- Keeps two turning parts on a pool cleaner's head, the hose tube and a bumper wheel, and comes off by hand for service.
- Datum: the end face of the head's body, height 0, 54.6 mm across.
- Body: female trapezoidal thread, 50 x 4 mm, 46.8 mm inside, reaching down to about height -16 mm, with a 50.2 mm relief below it to -24 mm.
- Hose tube: foot of 23.1 mm radius with its top at -21.8 mm, then a step of 21.2 mm radius up to -18.8 mm. Rings of 20.6 mm radius further up must pass through. The tube turns, and needs 0.5 to 2 mm of end play.
- Wheel: hub top at -1 mm, bore 55.2 mm; it must turn freely.
- Load: 100 N pull on the hose tube.
- Wet hands, sand, chlorine, sun.
- 30,000 a year.

One piece can hold both parts if it reaches into the body and also overhangs its end. The threaded spigot goes down to -21 mm, which leaves the tube's foot 0.8 mm of play. The nose overlaps the foot between radii of 21.5 and 23 mm, about 210 mm², so a 100 N pull gives 0.5 MPa.

A flange of 57.8 mm diameter stops on the body's end face. It overlaps the wheel's bore by 1.3 mm and cannot clamp the hub, which stays 1 mm below.

Acetal is tough, and slides on the tube and in the body's thread. Plain grades chalk and crack in the sun, and strong chlorine attacks them all, so the nut needs a UV-stabilised copolymer, and the cleaner must come out of the pool for shock dosing. Four turns of a 4 mm pitch go on quickly by hand and shrug off sand. The bore is 41.8 mm at the top, 0.3 mm clear of the tube's rings all round, and widens downward for the core.

The grip above the flange is 51 mm across and 36 mm long, with eight tapered flutes for wet fingers. Two slides mould the thread, so nothing has to unscrew in the mould.

CAD program (CadQuery, mm):

```python
"""Nut, the same way up as in the brief, whose height 0, the body's end face, is at z = BODY_TOP."""

import math
import cadquery as cq

DRAFT_ANGLE = 0.6
DRAFT = math.tan(math.radians(DRAFT_ANGLE))
PLAY = 0.2
BODY_TOP = 187
THREAD_R, THREAD_PITCH, THREAD_DEPTH, THREAD_FLANK = 25, 4, 1.7, 20  # trapezoidal thread, 50 x 4
THREAD_Z = 166
NUT_TURNS = 4
HELIX_Z = 166.5
RING_R = 20.6
NUT_R, NUT_FLANGE_R, NUT_FLANGE_T, NUT_SHOULDER, NUT_TOP, NUT_TOP_R = 25.6, 28.9, 2, 217, 225, 22.7
FLUTES = 8
FLUTE_R = 5
FLUTE_DEPTH = 2
HUB_PLAY = 0.3


def profile(points, rounds=()):
    """A closed outline; rounds lists (corner number, radius)."""
    sketch = cq.Sketch().polygon([*points, points[0]])
    for corner, radius in rounds:
        sketch = sketch.reset().vertices(cq.selectors.NearestToPointSelector((*points[corner], 0))).fillet(radius)
    return sketch.reset()


def helical(points, start, turns):
    """An outline of (radius, z above the helix) swept along the nut's thread from that height."""
    course = cq.Wire.makeHelix(THREAD_PITCH, turns * THREAD_PITCH, THREAD_R, center=cq.Vector(0, 0, start))
    return cq.Workplane("XZ").polyline([(radius, z + start) for radius, z in points]).close().sweep(course, isFrenet=True)


def tooth(root, crest, play=-0.05):
    """The section of the nut's thread from its root radius to its crest; with a play above zero, that of the body's groove."""
    half = lambda radius: THREAD_PITCH / 4 + play + (THREAD_R - THREAD_DEPTH / 2 - radius) * math.tan(math.radians(THREAD_FLANK))
    return [(root, -half(root)), (crest, -half(crest)), (crest, half(crest)), (root, half(root))]


def make_nut():
    bore, flange, root = RING_R + HUB_PLAY, BODY_TOP + NUT_FLANGE_T, THREAD_R - THREAD_DEPTH
    flute = (
        cq.Workplane("XY")
        .circle(FLUTE_R)
        .extrude(NUT_TOP - flange + 2)
        .rotate((0, 0, 0), (0, 1, 0), -math.degrees(FLUTE_DEPTH / (NUT_SHOULDER - flange)))
        .translate((NUT_R + FLUTE_R, 0, flange + 1.5))
    )
    # Spigot, the flange that keeps the wheel, and the grip
    outline = profile(
        [
            (bore + (NUT_TOP - THREAD_Z) * DRAFT, THREAD_Z),
            (root - 0.3, THREAD_Z),
            (root, THREAD_Z + 0.3),
            (root, BODY_TOP - 0.8),
            (root + 0.8, BODY_TOP),
            (NUT_FLANGE_R, BODY_TOP),
            (NUT_FLANGE_R, flange),
            (NUT_R, flange),
            (NUT_R - 0.4, NUT_SHOULDER),
            (NUT_TOP_R, NUT_TOP),
            (bore, NUT_TOP),
        ],
        rounds=[(6, 0.8), (8, 6)],
    )
    nut = cq.Workplane("XZ").placeSketch(outline).revolve(360, (0, 0, 0), (0, 1, 0))
    # Male thread, half a turn at a time; done up, its upper flank bears on the body's
    coil = helical(tooth(root - 0.4, THREAD_R - PLAY), HELIX_Z + 0.05, 0.5).val()
    thread = cq.Workplane("XY").newObject(
        [
            coil.moved(cq.Location((0, 0, (k + 1) * THREAD_PITCH / 2), (0, 0, 180 * (k + 1))))
            for k in range(2 * NUT_TURNS)
        ]
    )
    nut = nut.union(thread)
    for k in range(FLUTES):
        nut = nut.cut(flute.rotate((0, 0, 0), (0, 0, 1), k * 360 / FLUTES))
    return nut


result = make_nut()
```
